Short metal rods stand on a model's thin plastic deck as beacons. The deck alone is too thin to keep them upright, so each needs a backing underneath.

Datum: where the rod's axis meets the deck's underside.

- The rod is 9 mm in diameter and upright. Its top is about 15 mm above the deck, and it runs on some 34 mm below it.
- The deck is 3 mm ABS with a 9.1 mm hole. It slopes 7 degrees from square with the rod.
- Visitors will knock the rod sideways with up to 20 N at its top.
- It is fitted from below, with the deck upside down on the bench.
- Dry indoor use, out of sight. Six are needed a year.

A 20 N knock 15 mm above the deck makes 0.30 N m. The 3 mm edge of the deck's hole could only resist that as a tight couple, which would soon work the hole loose. A collar 12 mm deep under the deck makes the guided length 15 mm, so the side forces drop to a fraction.

The collar is 18 mm across with a 9.3 mm bore right through, because the rod runs on below it. The 0.15 mm of play each side takes epoxy.

Its top is cut at 7 degrees, so it lies flat against the sloping deck while the bore stays upright. That makes the collar the jig for the rod as well as its support, but only when it is turned the right way: it lies flat at any turn, and half a turn out the bore leans 14 degrees. Its long side, 2.2 mm longer than the short one, belongs where the deck is higher on the finished model, which is the lower side while the deck lies upside down. Before the epoxy sets, a 9 mm rod through the deck's hole and the bore shows whether it is right. The ring offers about 186 mm² of glue face.

Printed nylon gives the slanted face with no extra set-up, and six small pieces share a build with others. It is hidden, so it stays unpainted.

The part in CadQuery (millimetres):

```python
"""Beacon socket."""

import cadquery as cq

FIT = 0.15
SOCKET_D = 18
SOCKET_L = 12
STANCHION_D = 9

slope = 7

# everything above the sloping top face
above = (
    cq.Workplane("XY")
    .transformed(rotate=(0, slope, 0))
    .rect(2 * SOCKET_D, 2 * SOCKET_D)
    .extrude(2 * SOCKET_L)
)

socket = (
    cq.Workplane("XY")
    .circle(SOCKET_D / 2)
    .circle((STANCHION_D + 2 * FIT) / 2)
    .extrude(SOCKET_L, both=True)
    .cut(above)
)

result = socket
```
